Electronics hang under this shelf in a drone's equipment bay, and are reached from a hatch below.

Requirements:
- It spans two side walls, 188 mm apart inside and 4 thick. They can take 20 mm tabs centred 26 and 96 mm ahead of the bay's rear frame.
- Autopilot: 85 wide, 44 long, 60 g, centred 98 mm ahead of the rear frame, on four soft pads 15 square at 64 x 26 centres.
- Converter board: 132 x 62, centred 40 mm ahead of the rear frame, on four M3 spacers at 124 x 54 centres. It gives off heat.
- The converter board's feed runs up and down near the left side wall.
- 3.5 g, and rotor vibration at 79 turns a second.
- -30 to +45 °C, damp.
- Sixty a year.

The load is only a few newtons, so stiffness for little mass decides. Varnished 3 mm plywood, laser cut, does it without bends or tooling, and doesn't short a board that touches it.

The shelf is 187.8 wide and 121 long. Four 20 mm tabs pass through the side walls, which hold it on two edges. It stops 1 mm short of the rear frame.

A 104 x 44 window over the converter board lets warm air rise, and still leaves 13 mm of wood between its corners and the 3.4 mm spacer holes. A 40 x 30 window lies between the autopilot's pads, clear of all four. Two slots 16 x 90 run along the sides. The left one passes the converter board's feed; the right one saves 3 g and lets the shelf go in either side up. All window corners are rounded, 7 to 10 mm, so that vibration finds no sharp corner to start a crack.

The part in OpenSCAD (millimetres):

```openscad
// Avionics tray. x runs to the left from the middle of the bay, and y aft: the bay's rear frame stands at y = 186. The electronics hang from the face at z = 0.

$fn = 96;

PLY = 4;
THIN_PLY = 3;
PLAY = 0.2;
BAY_Y1 = 186;
SIDE_X = 94;
TAB = 20;
REGULATOR_Y = 146;
REGULATOR_HOLES = [for (x = [-62, 62], y = [-27, 27]) [x, y]];
AVIONICS_Y0 = 64;
AVIONICS_TAB_YS = [90, 160];
AUTOPILOT_Y = 88;

module circles(d, points) {
    for (p = points) translate(p) circle(d = d);
}

module windows(w, h, points, r) {
    for (p = points) translate(p)
        offset(r = r) square([w - 2 * r, h - 2 * r], center = true);
}

module tabs(w, h, points) {
    for (p = points) translate(p) square([w, h], center = true);
}

function pair(x, y) = [[-x, y], [x, y]];

module avionics_tray() {
    linear_extrude(height = THIN_PLY)
        difference() {
            union() {
                tabs(2 * SIDE_X - PLAY, BAY_Y1 - AVIONICS_Y0 - 1, [[0, (AVIONICS_Y0 + BAY_Y1 - 1) / 2]]);
                tabs(2 * (SIDE_X + PLY), TAB, [for (y = AVIONICS_TAB_YS) [0, y]]);
            }
            windows(104, 44, [[0, REGULATOR_Y]], 10);
            windows(40, 30, [[0, AUTOPILOT_Y]], 10);
            windows(16, 90, pair(78, 124), 7);
            circles(3.4, [for (p = REGULATOR_HOLES) [p[0], REGULATOR_Y + p[1]]]);
        }
}

avionics_tray();
```
